A small survey boat carries its battery and electronics on a sheet-metal tray, held off the hull's floor by two long supports. Design the support.

- It stands on a flat plastic floor. The flat runs 11 mm outboard of the line of screws.
- The tray, 1.2 mm thick and 490 long, lies on top. Its screws, 3.5 × 9.5 mm tapping, stand on that line at 235 and 60 mm aft of mid-length and 100 and 235 mm forward of it.
- Studs hang 8.8 mm below the tray's underside and must not touch the floor.
- No screw may reach the hull's skin.
- Cross frames stand at least 266 mm from mid-length at both ends.
- Tray and load weigh 2.8 kg and see 22 m/s², so 31 N on each support, up or down.
- Damp, sometimes wet. 50 a year.

The height comes first. Studs hang 8.8 mm, so a 10 mm bar keeps them 1.2 mm off the floor. The screws go 9.5 − 1.2 = 8.3 mm deep, which leaves 1.7 mm above the hull's skin.

A plain ABS bar, 490 × 8 × 10 mm, does the rest. It is sawn to length and can be bonded to a plastic hull. Its foot of 490 × 8 = 3,920 mm² carries 31 N at under 0.01 MPa, so width is set by the screws instead: 8 mm leaves 2.25 mm beside a 3.5 mm thread.

Four 2.8 mm pilot holes go right through, which is simplest in a drilling jig. The end holes stand 10 mm from the bar's ends. The bar matches the tray's length, so the tray is supported to both ends.

The part in CadQuery (millimetres):

```python
"""Bearer."""

import cadquery as cq

PILOT = {2.9: 2.3, 3.5: 2.8}  # pilot holes for tapping screws
BEARER = (490, 8, 10)
TRAY_SCREW_XS = (-235, -60, 100, 235)

result = (
    cq.Workplane("XY")
    .box(*BEARER, centered=(True, True, False))
    .pushPoints([(x, 0) for x in TRAY_SCREW_XS])
    .circle(PILOT[3.5] / 2)
    .cutThruAll()
)
```
